Push-button that latches a cartridge of about 120 g inside a pool cleaner's housing. Datum: x from the middle plane, y forward from the foot's centre, z from the floor.

- It rides on a spring arm with faces at x 27.7 and 29.9, pierced by a slot 10.4 × 7.2 mm at y 15, z 47.5. It must fix to the arm by hand, for good.
- Housing window, corners (y, z): (−4.7, 40.5), (24.5, 40.5), (27.1, 56.5), (6.7, 55.5), rounded 1.3, 4.3, 7.5 and 22.5 mm. The surround's face is at x 38.8.
- The window's lower sill runs from x 37.6 outward; the button rests on it and so carries the cartridge.
- A thumb press of about 9 N must free it within 2 mm of travel. The arm swings the button down by up to 0.8 mm as it goes in, and it must still spring out again.
- Wet fingers, chlorine, sun. 50,000 a year.

The button must stand about 7 mm off its arm, fill the window and ride over a sill. I mould it in ASA for sun and stiffness.

The plate is 2 mm thick, from x 37 to 39. It reaches 1.4 mm past the sill's inner edge, so a press of 1.8 mm clears it. Because the arm's swing drops the button, a square lower edge would catch under the sill's corner on its way out. I bevel that edge by 0.8 mm over the outer 1.4 mm, about 30 degrees, to lead it over.

Two hooks go through the slot and catch behind the arm with 0.55 mm barbs, while two posts beside the slot rest on its front. Between them the arm has about 0.2 mm of play. The hooks are 1.3 mm thick and some 10 mm long, so snapping in strains them by about 1%.

Four ridges, 0.4 mm high, give a wet thumb some hold.

The model, in build123d:

```python
"""Right side insert."""

import functools
import math
from build123d import *

DRAFT = math.tan(math.radians(0.75))
CORE_DRAFT = math.tan(math.radians(0.55))
LEAN = 47
FLANGE_TOP = 39
TUBE = Location((0, 10, FLANGE_TOP), (LEAN - 90, 0, 0))
SIDE = Plane(TUBE.inverse() * Plane.YZ.location)
INSERT_OUTLINE = [(-4, 40.6, 1), (24, 40.6, 4), (26.5, 56, 7), (7, 55, 22)]
INSERT_X = 37
INSERT_THICK = 2
INSERT_RIDGE = 0.4
INSERT_RIDGES = [(11, 43.5, 17), (13, 46.6, 16), (15, 49.7, 13), (17, 52.6, 7)]  # y, z, length
SILL_X = 37.6
INSERT_BEVELS = [0.8, 0.1, 0.1, 0.1]  # of the button's sides; the lower one, 30 degrees, is its lead-in over the sill
LATCH_Y, LATCH_Z, LATCH_LENGTH, LATCH_HEIGHT = 15, 47.5, 10, 7
HOOK_THICK, HOOK_BARB, HOOK_NOSE = 1.3, 0.55, 2
POST_PITCH, POST_THICK, POST_HEIGHT = 14.4, 1.6, 5
LUG_X = 27.4
LUG_THICK = 2.8
LATCH_CATCH, POST_END = LUG_X + 0.2, LUG_X + LUG_THICK - 0.25


def grown(corners, by):
    """The outline moved outward by one size, or by one size for each side."""
    count = len(corners)
    by = by if isinstance(by, list) else [by] * count
    points = [Vector(c[0], c[1]) for c in corners]
    ways = [(points[(k + 1) % count] - points[k]).normalized() for k in range(count)]
    moved = []
    for k, (_, _, radius) in enumerate(corners):
        turn = ways[k - 1].cross(ways[k]).Z
        point = points[k] + (ways[k - 1] * by[k] - ways[k] * by[k - 1]) / turn
        moved.append((point.X, point.Y, radius and max(radius + math.copysign(1, turn) * (by[k] + by[k - 1]) / 2, 0.2)))
    return moved


def oblong(u, v, length, height, radius=0):
    return [(u + a * length / 2, v + b * height / 2, radius) for a, b in ((-1, -1), (1, -1), (1, 1), (-1, 1))]


def outline(corners, plane=Plane.XZ):
    """A sketch of straight sides and round corners."""
    points, arcs = [Vector(c[0], c[1]) for c in corners], []
    for k, (point, (_, _, radius)) in enumerate(zip(points, corners)):
        back, ahead = (points[k - 1] - point).normalized(), (points[(k + 1) % len(points)] - point).normalized()
        half = math.radians(back.get_angle(ahead)) / 2
        reach, rise = radius / math.tan(half), radius / math.sin(half) - radius
        arcs.append((point + back * reach, point + (back + ahead).normalized() * rise, point + ahead * reach) if radius else (point,))
    edges = []
    for arc, following in zip(arcs, arcs[1:] + arcs[:1]):
        edges += [Edge.make_three_point_arc(*arc)] if len(arc) == 3 else []
        edges.append(Edge.make_line(arc[-1], following[0]))
    return plane * Face(Wire(edges))


def drafted(corners, start, end, plane=SIDE, slope=DRAFT):
    """The two end sketches of a prism that narrows from start to end; a negative slope widens it."""
    return [outline(corners, plane.offset(start)), outline(grown(corners, -abs(end - start) * slope), plane.offset(end))]


@functools.cache
def make_right_side_insert():
    """A ridged button. It stands on two posts on the cartridge's spring arm, in which its hooks catch; pressed in by 1.8 mm, with about 9 N, it clears the sill of its window."""
    face, catch = INSERT_X + INSERT_THICK, LATCH_CATCH
    with BuildPart() as hooks:
        for side in (1, -1):
            out = LATCH_HEIGHT / 2
            hook = [(INSERT_X + 0.5, out), (catch, out), (catch, out + HOOK_BARB), (catch - 0.4, out + HOOK_BARB), (catch - HOOK_NOSE, out - 0.3),
                    (catch - HOOK_NOSE, out - HOOK_THICK + 0.15), (INSERT_X + 0.5, out - HOOK_THICK)]
            extrude(outline([(x, LATCH_Z + side * z, 0) for x, z in hook], Plane.XZ.offset(-LATCH_Y)), LATCH_LENGTH, both=True)
        loft(drafted(oblong(LATCH_Y, LATCH_Z, LATCH_LENGTH, 2 * LATCH_HEIGHT), face, catch - 2 * HOOK_NOSE, Plane.YZ, CORE_DRAFT), ruled=True, mode=Mode.INTERSECT)
    with BuildPart() as insert:
        # The arm swings the button downward as it is pressed in, so its lower edge is bevelled to spring out over the sill
        bevelled = grown(INSERT_OUTLINE, [-bevel for bevel in INSERT_BEVELS])
        loft([outline(corners, Plane.YZ.offset(x)) for corners, x in ((INSERT_OUTLINE, INSERT_X), (INSERT_OUTLINE, SILL_X), (bevelled, face))], ruled=True)
        for y, z, length in INSERT_RIDGES:
            loft(drafted(oblong(y, z, length, 1.7, 0.7), face, face + INSERT_RIDGE, Plane.YZ, 0.8), ruled=True)
        for side in (1, -1):
            loft(drafted(oblong(LATCH_Y + side * POST_PITCH / 2, LATCH_Z, POST_THICK, POST_HEIGHT), INSERT_X + 0.5, POST_END, Plane.YZ), ruled=True)
        add(hooks.part)
    return insert.part


result = make_right_side_insert()
```
